- Frames a warning lamp on the end of a driverless vehicle and holds it against a 3 mm steel skirt. 600 a year.
- Lamp: oval body 96 × 22 mm on an oval flange 102 × 28 × 2 mm that lies on the skirt, 10 mm high in all. The lamp has no screws of its own.
- The skirt has two 3.4 mm holes, 61 mm left and right of the lamp's middle and 8 mm above it, reached from behind.
- A light strip begins 28 mm above the lamp's middle; the skirt ends 31 mm below it.
- No fastener may show. Indoors, with knocks from trolleys and cleaning.

It has to look finished in front and clamp from behind, and a small injection moulding in ABS does both in one piece. At 600 a year a simple two-part mould is enough, so everything draws one way, the walls with 1° of draft.

The bezel is a 2.5 mm shell, open at the back and 10 mm high, flush with the lamp. Its outline is a rounded trapezium, 39 mm high, narrower at the foot. The front edge is chamfered, so that a trolley glances off.

Round the window a collar reaches back to 1.8 mm from the skirt, 0.2 mm less than the flange's thickness, so that the screws press the flange down. It keeps the lamp in without a fixing. A collar that ends at 2 mm only touches the flange: the rim and the bosses land on the skirt at the same moment, so a flange or a collar 0.1 mm short leaves the lamp loose by as much, and it rattles. In return the rim stands a few tenths of a millimetre off the skirt between the screws, and the front as much proud of the lamp. The window is 0.8 mm larger than the lamp at the collar's foot.

Two bosses of 6.5 mm stand over the skirt's holes, with 2.3 mm pilots for thread-forming screws. The pilots stop 1.5 mm short of the front, so nothing shows.

The model, in FreeCAD:

```python
"""Lamp bezel. A shell, open at the back; the collar round its window clamps the lamp's flange to the skirt."""

import math
import FreeCAD as App
import Part
from FreeCAD import Vector


def tan(a):
    return math.tan(math.radians(a))


PILOT = 2.3  # for 2.9 thread-forming screws in plastics
DRAFT, MOULD_WALL, SCREW_BOSS = 1, 2.5, 6.5  # small mouldings
BEZEL_TOP = 81
BEZEL_FOOT = 60
BEZEL_H = 39
BEZEL_T = 10
BEZEL_R = 10
LAMP = (96, 22)
LAMP_FLANGE = (102, 28, 2)
LAMP_NIP = 0.2  # the collar is so much longer than the flange leaves room for, and presses it down
LAMP_SCREW = (61, 8)


def rounded(centres, r, z):
    """Closed wire at height z round corner arcs of radius r, their centres given anticlockwise."""
    n = len(centres)
    # direction of the outward normal of each side
    normals = []
    for i in range(n):
        (x0, y0), (x1, y1) = centres[i], centres[(i + 1) % n]
        normals.append(math.atan2(y1 - y0, x1 - x0) - math.pi / 2)

    arcs = []
    for i, (x, y) in enumerate(centres):
        start = normals[i - 1]
        sweep = (normals[i] - start) % (2 * math.pi)
        arcs.append([Vector(x + r * math.cos(a), y + r * math.sin(a), z)
                     for a in (start, start + sweep / 2, start + sweep)])

    edges = []
    for i in range(n):
        edges.append(Part.Arc(*arcs[i]).toShape())
        edges.append(Part.LineSegment(arcs[i][2], arcs[(i + 1) % n][0]).toShape())
    return Part.Wire(edges)


def slot(length, width, z, amount):
    """Slot drawn at height z and extruded by amount, narrowing with the draft."""
    r = width / 2
    centres = [(-(length / 2 - r), 0), (length / 2 - r, 0)]
    return Part.makeLoft([rounded(centres, r, z),
                          rounded(centres, r - abs(amount) * tan(DRAFT), z + amount)], True, True)


def bezel_form(inset):
    lean = math.degrees(math.atan2(BEZEL_TOP - BEZEL_FOOT, BEZEL_H))
    x_foot = BEZEL_FOOT - BEZEL_R * tan((90 - lean) / 2)
    x_top = BEZEL_TOP - BEZEL_R * tan((90 + lean) / 2)
    y = BEZEL_H / 2 - BEZEL_R
    centres = [(-x_foot, -y), (x_foot, -y), (x_top, y), (-x_top, y)]

    r, height, chamfer = BEZEL_R - inset, BEZEL_T - inset, 3 - 0.6 * inset
    shoulder = height - chamfer * math.cos(math.radians(DRAFT))  # the chamfer is measured along the drafted side
    return Part.makeLoft([rounded(centres, r, 0),
                          rounded(centres, r - shoulder * tan(DRAFT), shoulder),
                          rounded(centres, r - height * tan(DRAFT) - chamfer, height)], True, True)


front, foot, window = BEZEL_T - MOULD_WALL, LAMP_FLANGE[2] - LAMP_NIP, [v + 0.8 for v in LAMP]

bezel = bezel_form(0).cut(bezel_form(MOULD_WALL))
bezel = bezel.fuse(slot(window[0] + 3.6, window[1] + 3.6, front, foot - front))
bezel = bezel.cut(slot(window[0], window[1], foot, BEZEL_T))
for i in (-1, 1):
    place = Vector(i * LAMP_SCREW[0], LAMP_SCREW[1], 0)
    bezel = bezel.fuse(Part.makeCone(SCREW_BOSS / 2, SCREW_BOSS / 2 + front * tan(DRAFT), front, place))
    bezel = bezel.cut(Part.makeCylinder(PILOT / 2, BEZEL_T - 1.5, place))

result = bezel.removeSplitter()
Part.show(result)
```
